Joining a bench vacuum pump's oil-immersed module, motor, two rails and handle, this part (3,000 a year) must align both shafts without adjustment and keep oil off the coupling. In mm, x runs from the pump face, y from mid-width and z from the shaft: at x 0 the module brings a Ø40 spigot, 15 long, with a 2.5 O-ring, and M6 screws at y ±32, z −36/45.5, and the oil case a 116 × 131 gasket centred at z 12.5, with M6 screws at y ±51, z −46.5/71.5. An IEC 71 B14 motor (Ø70 spigot, four M6 on Ø85) seats at x 74, the Ø42 coupling turns between x 18 and 65, rails meet z −77 with M6 screws at x 15/59, y ±44, the handle lifts 18 kg by M6 screws at x 54, y ±49.5, z 78, and a cover takes M4 screws at x 37, y 58, z −64/65.

The two shafts must line up without adjustment, so one iron casting carries both registers. They are bored in one set-up, because the 40 mm pump register can be reached through the 70 mm motor register.

A window across the full width is 51 mm long at the centre. It holds the 47 mm coupling and lets a key reach the motor screws from either side. A cover at y 58 only would leave the window open at y −58, 61 × 96 mm, and a hand could reach the turning coupling 37 mm inside. So the same two M4 holes, with 9 mm of thread at x 37, z −64/65, are tapped at y −58 too. The cover's designer is asked for a second cover like the first, with its two screws, and the pump must not run until both covers are on.

The pump wall is 17 mm thick at the middle, enough for the 15 mm spigot. The module's M6 holes are 12.5 mm deep and stay blind, so oil can't follow them into the window. A recess of 46.5 mm, 1.9 mm deep, holds the O-ring. The motor wall is 6 mm.

The 24 mm deck takes 14 mm of thread for the handle. A well in the floor removes 46 × 102 × 14 mm of iron, about 0.47 kg. The milled outer edges are broken by 0.5 mm for the hands, and the casting is painted.

CAD program (CadQuery, mm):

```python
"""Bracket. x = 0 is the pump face; z = 0 is the bench under the feet, 106 below the shaft."""

from math import cos, radians, sin
import cadquery as cq

AXIS = 106  # height of the shaft
PITCH = {3: 0.5, 4: 0.7, 5: 0.8, 6: 1}  # ISO 261 coarse
THREAD_DEPTH = {4: 9, 6: 14}
EDGE_BREAK = 0.5  # on milled edges that a hand meets
FOOT_H = 11
RAIL_W = 28
RAIL_H = 18
BRACKET_L, BRACKET_W, DECK = 74, 116, 184
SOLE, RAIL_Y = FOOT_H + RAIL_H, (BRACKET_W - RAIL_W) / 2
RAIL_SCREWS = (15, 59)
WINDOW_X, WINDOW_Z = (7, 68), (64, 160)
PUMP_WALL, MODULE_THREAD, WELL_Z, WELL_L = 17, 9.5, 50, 46
SIDE_SCREWS = [(BRACKET_L / 2, 42), (BRACKET_L / 2, 171)]
HANDLE_X = 54
HANDLE_SPAN = 99
CASE_Z = 118.5
CASE_SCREWS = [(y, CASE_Z + z) for y in (-51, 51) for z in (-59, 59)]
MODULE_SCREWS = [(u, v) for u in (-32, 32) for v in (-36, 45.5)]
SPIGOT_D = 40
RECESS_D = 46.5
RECESS_H = 1.9
MOTOR_SPIGOT = 70
MOTOR_CIRCLE = 85
MOTOR_SCREWS = [(MOTOR_CIRCLE / 2 * cos(radians(a)), MOTOR_CIRCLE / 2 * sin(radians(a))) for a in range(45, 360, 90)]


def tapped(place, points, d, depth=None):
    """Threaded holes with their tap drill; the normal of the place points into the material."""
    depth = depth or THREAD_DEPTH[d]
    thread = place.pushPoints(points).circle(d / 2).extrude(depth)
    drill = place.pushPoints(points).circle((d - PITCH[d]) / 2).extrude(depth + 3 * PITCH[d])
    return thread.union(drill)


def window():
    """The room for the coupling, open to both sides, with a well below it."""
    (x0, x1), (z0, z1), side = WINDOW_X, WINDOW_Z, BRACKET_W / 2
    half = [(x1, side), (x0, side), (x0, side - 5), (PUMP_WALL, 38)]  # the wall thickens under the module's screws
    room = (
        cq.Workplane("XY", origin=(0, 0, z0))
        .polyline(half + [(x, -y) for x, y in reversed(half)])
        .close()
        .extrude(z1 - z0)
        .edges("#Z and (not <Y) and (not >Y)")
        .fillet(3)
    )
    well = (
        cq.Workplane("XY", origin=(x1 - WELL_L / 2, 0, WELL_Z))
        .box(WELL_L, BRACKET_W - 2 * x0, z0 - WELL_Z + 10, centered=(True, True, False))
        .edges()
        .fillet(4)
    )
    return room.union(well)


bracket = (
    cq.Workplane("XY", origin=(BRACKET_L / 2, 0, SOLE))
    .box(BRACKET_L, BRACKET_W, DECK - SOLE, centered=(True, True, False))
    .edges()
    .chamfer(EDGE_BREAK)
    .cut(window())
)

front = cq.Workplane("YZ", origin=(0, 0, AXIS))
bracket = (
    bracket.cut(front.circle(SPIGOT_D / 2).extrude(PUMP_WALL))
    .cut(front.circle(RECESS_D / 2).extrude(RECESS_H))
    .cut(tapped(front, MODULE_SCREWS, 6, MODULE_THREAD))
)

# IEC 71 B14 register and screws
motor = cq.Workplane("YZ", origin=(BRACKET_L, 0, AXIS))
bracket = bracket.cut(motor.circle(MOTOR_SPIGOT / 2).extrude(-10)).cut(
    motor.pushPoints(MOTOR_SCREWS).circle(3.3).extrude(-10)
)

sole = cq.Workplane("XY", origin=(0, 0, SOLE))
deck = cq.Workplane("YX", origin=(HANDLE_X, 0, DECK))
flank = cq.Workplane("XZ", origin=(0, BRACKET_W / 2, 0))
near_flank = cq.Workplane("ZX", origin=(0, -BRACKET_W / 2, 0))  # for a second cover; its points are (z, x)
bracket = (
    bracket.cut(tapped(cq.Workplane("YZ"), CASE_SCREWS, 6))
    .cut(tapped(sole, [(x, y) for x in RAIL_SCREWS for y in (-RAIL_Y, RAIL_Y)], 6))
    .cut(tapped(deck, [(-HANDLE_SPAN / 2, 0), (HANDLE_SPAN / 2, 0)], 6))
    .cut(tapped(flank, SIDE_SCREWS, 4))
    .cut(tapped(near_flank, [(z, x) for x, z in SIDE_SCREWS], 4))
)

result = bracket
```
